Releasing a pane must take two actions: pull a catch, then slide both vacuum valves together. Design the piece that ties the two valve sleeves and carries the catch. Places: v across the valves, h toward the operator from their axes.

- Sleeves: necks 21.95 mm across and 16 mm long, at v = 68 and 106. They slide 10 mm along their axes.
- Each valve is screwed, on a pipe of its own, into one common block. The middle of its neck lies 118 mm from that block.
- Each neck must be fixed so that it can be removed again.
- Catch: index plunger M10 x 1 at v = 135, thread 17 mm long. Its pin points away from the operator, into a fixed plate whose face is at h = -17.5.
- The piece slides over that plate without touching it.
- Pulled by a gloved hand, outdoors.
- 200 a year.

Both valves must shift together without jamming, so the 22 mm bore at v = 68 and the slot at v = 106 are milled in one set-up, in a 16 mm thick piece of 6061 that is then anodised.

With two round bores one set-up is not enough, and the piece could bind. A valve whose threads stand 0.2° out of square has its neck 0.4 mm out of place, and round bores leave 0.05 mm of play. The slot is therefore 22 mm high and 24 mm across in v, which leaves 3 mm of metal beside the step. Its set screw is tightened last, once both sleeves slide freely. The slot takes up errors in v; for those in h the piece turns about the neck at v = 68.

The underside lies at h = -15.5 and clears the plate by 2 mm. From there the catch's ear is 17 mm thick, the length of the plunger's thread, so the pin leaves the piece just above the plate. The ear, with its top at h = 1.5, is therefore lower than the rest, with a step at v = 121, 3 mm outside the slot.

The piece needs the 2 mm over the plate when it turns. With the first neck 0.41 mm high and the second as much low, the ear's end at v = 146 drops 0.82 x 78 / 38 - 0.41 = 1.3 mm. With a gap of 1 mm it would rub on the plate; with 2 mm it stays 0.7 mm clear. The plunger's pin reaches 5 mm out of its thread, so it still enters the plate by 3 mm, and by 2 mm with the errors the other way round.

Over the sleeves the top is at h = 17. That gives 6 mm of metal above each neck, which just buries an M4 x 6 set screw. Two such screws hold the sleeves and come out with a hexagon key.

Below the bore and the slot 4.5 mm remain, and 15 mm between them. The step's inner corner has a 4.5 mm radius, which an 8 mm cutter can follow. The two corners at h = 17 are rounded the same for the hand. The ear's outer corner, beside the catch, has a 1 mm chamfer.

The model, in build123d:

```python
"""Valve yoke."""

import math
from build123d import *

SET_M = 4
VALVE_V = (68, 106)
BLOCK_H = 35
SLEEVE_NECK = 22
YOKE_T, YOKE_V, YOKE_STEP, YOKE_GAP, YOKE_TOP = 16, (53, 146), 121, 2, 17
YOKE_SLOT = 24  # across the valves; takes up what their threads stand out of square
EDGE = 1  # chamfer
CATCH_V = 135
CATCH_M = 10
CATCH_THREAD = 17


def facing(origin, out, along=None):
    """A place whose z points out, and whose x points along."""
    return Plane(origin, x_dir=along, z_dir=out).location


def half_section(points):
    """(radius, height) corners, to be revolved about z."""
    with BuildSketch(Plane.XZ) as section:
        Polygon(*points, align=None)
    return section.sketch


def drill(holes, point=None):
    """Each hole is (mouth, the way it faces, diameter, depth); it ends flat, or in a point of that angle."""
    for mouth, out, d, depth in holes:
        tip = depth + (d / 2 / math.tan(math.radians(point / 2)) if point else 0)
        corners = [(0, 0), (d / 2, 0), *([(d / 2, -depth)] if depth else []), (0, -tip)]
        place = facing(mouth, out)
        revolve(place * half_section(corners), Axis(mouth, out), mode=Mode.SUBTRACT)


YOKE_LOW = YOKE_GAP - BLOCK_H / 2
YOKE_EAR = YOKE_LOW + CATCH_THREAD

with BuildPart() as yoke:
    with BuildSketch() as outline:
        Polygon((YOKE_V[0], YOKE_LOW), (YOKE_V[1], YOKE_LOW), (YOKE_V[1], YOKE_EAR), (YOKE_STEP, YOKE_EAR), (YOKE_STEP, YOKE_TOP), (YOKE_V[0], YOKE_TOP), align=None)
        fillet([v for v in outline.vertices() if v.Y > YOKE_LOW + 1 and v.X < YOKE_V[1] - 1], 4.5)
        chamfer([v for v in outline.vertices() if v.Y > YOKE_LOW + 1 and v.X > YOKE_V[1] - 0.5], EDGE)
        with Locations((VALVE_V[0], 0)):
            Circle(SLEEVE_NECK / 2, mode=Mode.SUBTRACT)
        with Locations((VALVE_V[1], 0)):
            SlotOverall(YOKE_SLOT, SLEEVE_NECK, mode=Mode.SUBTRACT)
    extrude(amount=YOKE_T / 2, both=True)
    drill([((v, YOKE_TOP, 0), (0, 1, 0), SET_M, YOKE_TOP) for v in VALVE_V] + [((CATCH_V, YOKE_EAR, 0), (0, 1, 0), CATCH_M, CATCH_THREAD)])

result = yoke.part
```
